Job: fix a toothed belt to a sliding aluminium carriage, so that the belt pulls the carriage along its rod without slipping.

Datum: the rod's axis and the carriage's middle; x toward the belt, y along the rod.

- The belt is MXL, 6.35 wide and 1.14 thick, centred at x = 27. It lies teeth down on a flat ledge that ends at x = 34.
- A heel on the carriage, from x = 15 to 17, stands 0.9 above the ledge. The carriage's body rises as a wall at x = 15.
- Two tapped M3 holes are at x = 20.5, y = -7 and 7.
- Worst pull is 65 N, if one belt takes the whole drive.
- Belt thickness varies, and the grip must not depend on it.
- An idler passes close by: stay within 14 mm of the middle along y, and inside x = 40.
- 2,400 a year.

A plate that rests on the heel and presses on the belt, with the screws between the two, works as a lever. It tilts slightly to suit the belt, so thickness hardly matters. At nominal size it squeezes the belt from 1.14 to 0.9.

With 200 N in each screw, the belt gets 400 x 4.5/11 = 164 N. Friction of about 0.3 on both faces holds 98 N against the 65 N pull. The teeth add nothing, as the ledge is flat.

The plate bends most at the screw line: 164 x 6.5 mm over 17.2 mm of width left between the holes gives 93 MPa in 2 mm sheet. That suits DC01, laser cut, tumbled and zinc plated.

It measures 16.7 x 24. It starts 0.3 from the carriage's wall, so it is free to rock, and ends at x = 32, past the belt's edge at 30.2. The holes are 3.4, which leaves the screws room when it tilts.

CAD program (FreeCAD, mm):

```python
"""Y belt clamp. Rocks on the carriage's heel, so that its screws press it on the belt whatever the belt's thickness.

x and y run from the rod's axis and the carriage's middle; z = 0 is the clamp's underside, where it meets the heel.
"""

import FreeCAD as App
import Part
from FreeCAD import Vector

STEEL = 2
CAR_W = 30
LEDGE_END = 34
LEDGE_L = 24
CLAMP_SCREWS = [(20.5, -7), (20.5, 7)]
CLEAR = {2: 2.4, 3: 3.4, 4: 4.5, 5: 5.5, 8: 9}  # clearance holes; a tapped hole is drawn at the thread's size


def span(x0, x1, y0, y1, z0, z1, r=0):
    box = Part.makeBox(x1 - x0, y1 - y0, z1 - z0, Vector(x0, y0, z0))
    if not r:
        return box
    upright = [e for e in box.Edges if e.BoundBox.ZLength > (z1 - z0) / 2]
    return box.makeFillet(r, upright)


def holes(start, end, d, centres):
    return [Part.makeCylinder(d / 2, end - start, Vector(x, y, start)) for x, y in centres]


clamp = span(CAR_W / 2 + 0.3, LEDGE_END - 2, -LEDGE_L / 2, LEDGE_L / 2, 0, STEEL, 2)
clamp = clamp.cut(holes(0, STEEL, CLEAR[3], CLAMP_SCREWS))

result = clamp
Part.show(result)
```
